Two long members run fore and aft in the upper frame of a 4.3 t underwater vehicle, beneath its foam. Design one; 40 are needed a year. Distances are from its fore end.

- It fits between two end beams 2,510 mm apart, level with 75 mm square beams that join its sides.
- Inboard, two lift beams at 1,052 and 1,197 mm each pull it up with 16 kN in a 3 g lift.
- Outboard, supports meet it at 272, 777, 1,472, 1,977 and 2,337 mm.
- M16 foam tie rods pass down through it at 95, 955, 1,295, 2,155 and 2,455 mm, and are tightened against it.
- Hose clips need M6 threads underneath at 1,385, 1,445, 1,505, 1,565, 1,625, 1,685, 1,816 and 2,005 mm.
- It works at 3,000 m in salt water.

The lift sets the wall. Between the supports at 777 and 1,472 mm, each 16 kN pull acts 275 mm from its support, so the bending moment is 4.4 kN m. A 75 mm square tube with a 6 mm wall would see 125 MPa, and welded 6061-T6 keeps only about 115 MPa of yield. A 10 mm wall brings it down to 88 MPa. The part is therefore 75 × 75 × 10 mm box tube, sawn square to 2,510 mm.

Tie rods would squeeze a hollow section. Five 25 mm holes go right through, so that a sleeve can be welded in at each rod and take the clamping force.

The clip screws thread straight into the bottom wall, where 10 mm gives M6 ample grip.

The sea must get in, or it would crush the flat sides. Near each end is a 10 mm drain in the bottom and a vent high in one side, clear of the foam that covers the top.

The part in OpenSCAD (millimetres):

```openscad
// Stringer. x runs aft from the middle of its length, 1,255 mm from its fore end, and z is up.
//
// STERN_Y and the other places along the vehicle count from 75 mm ahead of the fore end. AFT and AHEAD are +y and -y, which point sideways here.

$fn = 96;
eps = 0.01;

// rotations that turn +z to each way
UP = [0, 0, 0];
DOWN = [180, 0, 0];
AHEAD = [90, 0, 0];
SIDES = [1, -1];
BEAM = [75, 75];
STRINGER = [BEAM[0], BEAM[1], 10];
TUBE_CORNER = 3;
FLOOD_D = 10;  // every tube floods and vents at both ends, or the sea would crush it
FLOOD_INSET = 25;
SLEEVE_D = 25;  // welded in wherever a bolt passes through a tube, and dressed flush
STERN_Y = 2660;
MIDSHIP = 1200;
HOSE_CLIP = 40;
CLIP_REACH = HOSE_CLIP / 2 + 10;  // from the bundle to the screw, which a straight key reaches past the loop
CROSSING_YS = [  // where each thruster's hoses pass under the port stringer
    1430,  // port fore vertical
    1490,  // port fore corner
    1550,  // starboard fore corner
    1610,  // starboard fore vertical
    1670,  // starboard aft vertical
    1730,  // starboard aft corner
    1861,  // port aft vertical
];
QUARTER_CLIP_Y = 2080;
WELL_YS = [MIDSHIP - 600, MIDSHIP + 600];
TIE_OFFSET = 430;
STERN_TIE_Y = 2530;

module hole(at, way, d, depth) {
    translate(at) rotate(way) translate([0, 0, -eps])
        cylinder(d = d, h = depth + 2 * eps);
}

// Box tube along x. The sleeves of bolts pass down through it; clips are M6 in the bottom.
module member(section, length, bolts = [], clips = [], sleeve_d = SLEEVE_D, inset = FLOOD_INSET) {
    w = section[0];
    h = section[1];
    wall = section[2];
    difference() {
        rotate([90, 0, 90])
            linear_extrude(height = length, center = true)
                difference() {
                    offset(r = TUBE_CORNER)
                        square([w - 2 * TUBE_CORNER, h - 2 * TUBE_CORNER], center = true);
                    square([w - 2 * wall, h - 2 * wall], center = true);
                }
        for (end = SIDES) {  // a drain in the bottom, and a vent just under the top, where no deck or foam lies on it
            hole([end * (length / 2 - inset), 0, -h / 2], UP, FLOOD_D, wall);
            hole([end * (length / 2 - inset), w / 2, (h - FLOOD_D) / 2 - wall - 1], AHEAD, FLOOD_D, wall);
        }
        for (x = bolts)
            hole([x, 0, h / 2], DOWN, sleeve_d, h);
        for (p = clips)
            hole([p[0], p[1], -h / 2], UP, 6, wall);
    }
}

STRINGER_LENGTH = STERN_Y - 2 * BEAM[0];
STRINGER_MID = STERN_Y / 2;
SIDE_TIE_YS = [for (y = WELL_YS) for (end = [-1, 1]) y + end * TIE_OFFSET];
SLEEVES = [for (y = concat(SIDE_TIE_YS, [STERN_TIE_Y])) y - STRINGER_MID];  // places along the tube
CROSSING_SCREWS = [for (y = CROSSING_YS) y + CLIP_REACH];

clips = [for (y = concat(CROSSING_SCREWS, [QUARTER_CLIP_Y])) [y - STRINGER_MID, 0]];

member(STRINGER, STRINGER_LENGTH, bolts = SLEEVES, clips = clips);
```
